- Two of these, fixed back to back, form the base of a small desktop robot arm. One carries the arm, and the other grips a batten on the bench. Both are the same piece.
- Datum: the joint plane between the two, at mid-length.
- Arm side: a servo holder with a flat wall, 58 mm along the base and 25.5 mm across, sits on top. Its four M3 screws lie 15.05 mm to either side of mid-length, at 16.05 and 25.95 mm from the joint plane.
- Bench side: a planed batten 20 mm thick runs through lengthwise, held from above by three 3.9 mm tapping screws.
- An electronics carrier is fixed inside the arm side, on the joint plane's wall.
- Load at full reach, with the shoulder stalled: 6.8 N up or down at the fingertips, 301 mm from the joint plane with the arm square to it. The arm also turns 90° to either side.
- Dry classroom; children handle it.
- 2,000 a year.

The batten is 20 mm thick, so a channel 24 mm high in 2 mm sheet encloses it, and the same section gives the arm a flat top. I choose 5052 aluminium, laser-cut. The 45 mm flanges stand only 20 mm apart, which leaves no room for an ordinary brake punch, so they are formed over a mandrel.

The arm bends the upper flange at its root: 6.8 N x 301 mm = 2,050 N mm. Over the holder's 58 mm that is 2,050 / (58 x 2² / 6) = 53 MPa, against a yield of about 160 MPa.

The length is 90 mm. Three 4.5 mm bench holes at 36 mm pitch spread the screws over 72 mm. Bench holes go through both flanges, while the holder's four go through one. Four 3.4 mm holes in the web join the pair. The flange corners are rounded to 5 mm, and tumbling and black anodising finish the part.

The model, in CadQuery:

```python
"""Base channel, laid on its web: z = 0 is the joint plane, x runs along the base, and on the arm side -y is up."""

import math
import cadquery as cq

SHEET = 2
BEND_R = 2
M3_CLEAR = 3.4
M4_CLEAR = 4.5
HORN_PCD = 14  # standard 25T disc horn: four M3 holes
SERVO_MID = 10.1  # output axis to the middle of the case
CHANNEL_L, CHANNEL_H, CHANNEL_FLANGE, CHANNEL_CORNER = 90, 24, 45, 5
BENCH_HOLE_OUT, BENCH_HOLE_PITCH, SMALL_HOLE_PITCH = 33, 36, 56
WEB_HOLES = (-36, -14, 14, 36)
AXIS_TO_WEB = 21


def on_horn_circle(*angles, about=(0, 0)):
    return [(about[0] + HORN_PCD / 2 * math.cos(math.radians(a)), about[1] + HORN_PCD / 2 * math.sin(math.radians(a))) for a in angles]


HOLDER_SCREWS = on_horn_circle(45, -45, about=(SERVO_MID, 0)) + on_horn_circle(135, -135, about=(-SERVO_MID, 0))

inside = (
    cq.Workplane("XY", origin=(0, 0, SHEET))
    .box(CHANNEL_L, CHANNEL_H - 2 * SHEET, CHANNEL_FLANGE - SHEET, centered=(True, True, False))
    .edges("|X and <Z")
    .fillet(BEND_R)
)
channel = (
    cq.Workplane("XY")
    .box(CHANNEL_L, CHANNEL_H, CHANNEL_FLANGE, centered=(True, True, False))
    .edges("|X and <Z")
    .fillet(BEND_R + SHEET)
    .cut(inside)
    .edges("|Y and >Z")
    .fillet(CHANNEL_CORNER)
)

# bench screws and spare holes, through both flanges
flange_holes = (
    cq.Workplane("XZ", origin=(0, 0, BENCH_HOLE_OUT))
    .rarray(BENCH_HOLE_PITCH, 1, 3, 1)
    .circle(M4_CLEAR / 2)
    .rarray(SMALL_HOLE_PITCH, 1, 2, 1)
    .circle(M3_CLEAR / 2)
    .extrude(CHANNEL_H, both=True)
)
# the base holder's screws, in one flange
holder_holes = (
    cq.Workplane("XZ", origin=(0, 0, AXIS_TO_WEB))
    .pushPoints(HOLDER_SCREWS)
    .circle(M3_CLEAR / 2)
    .extrude(CHANNEL_H)
)
web_holes = (
    cq.Workplane("XY")
    .pushPoints([(x, 0) for x in WEB_HOLES])
    .circle(M3_CLEAR / 2)
    .extrude(2 * SHEET, both=True)
)

result = channel.cut(flange_holes).cut(holder_holes).cut(web_holes)
```
